A card label on top of a wall box needs a clear guard that people can read through and an installer can remove with a pin. Take the centre of the recess floor as datum, z up, in mm.

The recess in the box's cover is 94.5 long, 10.5 wide and 1.5 deep. Its floor is flat to 42.85 either side of centre, then ramps 0.8 deeper over the next 2.7. At each end a slot runs 1.7 beyond the recess, under a lip whose underside is at z 0.3; below, the slot is open to the inside of the box. The card is 83 x 10.1 x 0.2 and lies on the flat floor.

The guard must stay below the cover's surface and hold itself in, with no loose fixings. It sees only fingers and cleaning cloths, indoors. Quantity: 50,000 a year.

The lips can hold the strip by its ends if it bows far enough to get under them. Clear polycarbonate does that without cracking, and it moulds in two polished halves with no undercuts.

The pane is 1 mm thick, 94.1 mm long and 10.1 mm wide, with 0.2 mm of play all round. Its top lies 0.3 mm below the cover's surface. A tab 1 mm long at each end reaches 0.8 mm under its lip. Shoulders 0.2 mm deep stand on the recess floor beyond the card, so the card is enclosed and not squeezed.

With one tab in and the pane pushed across by its 0.2 mm of play, the strip must shorten by 0.6 mm. A bow of about 5 mm does that, at roughly 0.3% strain in the pane. A 1.8 mm hole, 8 mm from one end of the pane, takes the pin that bows it out again.

CAD program (CadQuery, mm):

```python
"""Label window. The pane lies on z = 0, which is the top of the card, 0.2 above the recess floor, with a shoulder and a tab at each end of the label. A pin in the small hole bows it to free a tab."""

import cadquery as cq

PLAY = 0.2
RECESS_L = 94.5
RECESS_W = 10.5
RAMP_L = 2.7
SLOT_L = 1.7
PANE_T, TAB_L, PICK_D, PICK_IN = 1, 1, 1.8, 8
CARD_L = 83
CARD_T = 0.2


def mirrored(half):
    """A whole outline from its right half."""
    return half + [(-x, y) for x, y in reversed(half)]


end, shoulder = RECESS_L / 2 - PLAY, CARD_L / 2 + PLAY
half = [(shoulder, 0), (shoulder, -CARD_T), (end - SLOT_L - RAMP_L, -CARD_T), (end, -PANE_T),
        (end + TAB_L, -PANE_T), (end + TAB_L, 0), (end, 0), (end, PANE_T)]
window = (
    cq.Workplane("XZ")
    .polyline(mirrored(half)).close()
    .extrude(RECESS_W / 2 - PLAY, both=True)
    .faces(">Z").workplane(origin=(end - PICK_IN, 0, 0))
    .hole(PICK_D)
)

result = window
```
